- Cushions the end of a cast metal foot under a 765 g camera drone and keeps it from sliding.
- The foot ends in a flat face of 5.1 × 12.1 mm with rounded corners.
- In the middle of that face is an opening of 2.5 × 9.5 mm. It widens inward by 2.5° on each side and is more than 10 mm deep.
- Worst landing: the whole aircraft comes down on one foot and stops at 5 g, about 40 N.
- Grass, gravel and smooth floors, 0 to 40 °C. The foot is part of the heat sink that cools the electronics, so it gets warmer than the air.
- A worn pad must come out and a new one go in by hand.
- Four feet per aircraft, so 240,000 pads a year.

A pad that grips, cushions and can be replaced by hand suggests an elastomer that holds itself in the foot. I mould it in TPE, which cycles faster than a cured rubber at 240,000 a year.

The opening is narrowest at its mouth, and that does the holding. The plug is 2.9 × 9.9 mm at its root, 0.2 mm oversize on each side, and 2.5 mm long. Squeezed through the mouth, it spreads behind it. No glue is needed. In a warm foot TPE slowly loses some of its squeeze, but the plug's end then still fills an opening that is 0.1 mm wider on each side than the mouth.

Outside, the pad matches the foot's end, 5.1 × 12.1 mm, so no lip catches in grass. It stands 1.4 mm high. The edge is rounded by 0.7 mm, which leaves a flat of about 38 mm². Some 24 mm² of it lies over the opening, where no metal backs it. At first, then, the load can bear on only 14 mm² over the foot's rim, and 40 N there is roughly 3 MPa. As the pad squashes, its rounded edge bears too; over the whole rim, 37 mm², it would be about 1 MPa. TPE takes that for the moment of a landing. Whether the pad stays in after many sideways landings has to be tested.

The part in build123d (millimetres):

```python
"""Foot pad, drawn upside down: z = 0 lies on the foot's end face, and +z points to the ground."""

import math
from build123d import *

WALL = 1.3  # the usual one of mouldings and die castings
DRAFT = 1.0
CAST_DRAFT = 2.5
SQUEEZE = 0.2  # on each side of an elastomer plug
SINK_TOP = 56.0
FOOT, FOOT_TOP, FOOT_PAD = (6.0, 13.0), 66.0, 1.4


def rectangle(x0, x1, y0, y1, radius=0):
    return [(x0, y0, radius), (x1, y0, radius), (x1, y1, radius), (x0, y1, radius)]


def centred(x, y, wide, long, radius=0):
    return rectangle(x - wide / 2, x + wide / 2, y - long / 2, y + long / 2, radius)


def lean(depth, draft=DRAFT):
    return depth * math.tan(math.radians(draft))


def outline(corners, z=0.0, inset=0.0, plane=Plane.XY):
    """A closed line through rounded corners, at height z over the plane, moved inward by inset."""
    points = [Vector(c[0], c[1], z) for c in corners]
    ways = [(b - a).normalized() for a, b in zip(points, points[1:] + points[:1])]
    hand = math.copysign(1, sum(a.X * b.Y - a.Y * b.X for a, b in zip(points, points[1:] + points[:1])))
    bends = []
    for k, corner in enumerate(corners):
        before, after = ways[k - 1], ways[k]
        turn = math.atan2(before.cross(after).Z, before.dot(after))
        left = Vector(-before.Y - after.Y, before.X + after.X).normalized()
        tip = points[k] + left * (hand * inset / math.cos(turn / 2))
        if len(corner) < 3 or not corner[2]:
            bends.append([tip])
            continue
        radius = max(corner[2] - inset * hand * math.copysign(1, turn), 0.2)
        run, rise = radius * math.tan(abs(turn) / 2), radius / math.cos(turn / 2) - radius
        bends.append([tip - before * run, tip + left * math.copysign(rise, turn), tip + after * run])
    edges = []
    for bend, following in zip(bends, bends[1:] + bends[:1]):
        edges += [Edge.make_three_point_arc(*bend)] if len(bend) > 1 else []
        edges.append(Edge.make_line(bend[-1], following[0]))
    return plane * Wire(edges)


def drafted(corners, z0, z1, draft=DRAFT, inset=0.0, true_at=None, edge=0.0, plane=Plane.XY):
    """A prism that narrows from z0 to z1 and has its given size at true_at; edge rounds its narrow end."""
    true_at = z0 if true_at is None else true_at
    wires = [outline(corners, z, inset + lean((z - true_at) * math.copysign(1, z1 - z0), draft), plane) for z in (z0, z1)]
    solid = Solid.make_loft(wires, ruled=True)
    if edge:
        solid = solid.fillet(edge, [e for e in solid.edges() if all(abs(plane.to_local_coords(e @ t).Z - z1) < 1e-4 for t in (0, 0.5, 1))])
    return solid


shrunk = lean(FOOT_TOP - SINK_TOP, CAST_DRAFT)
with BuildPart() as pad:
    add(drafted(centred(0, 0, *FOOT, 1.6), 0, FOOT_PAD, 5, shrunk, edge=0.7))
    add(drafted(centred(0, 0, *FOOT, 1.9), 0, -2.5, DRAFT, WALL + shrunk - SQUEEZE))

result = pad.part
```
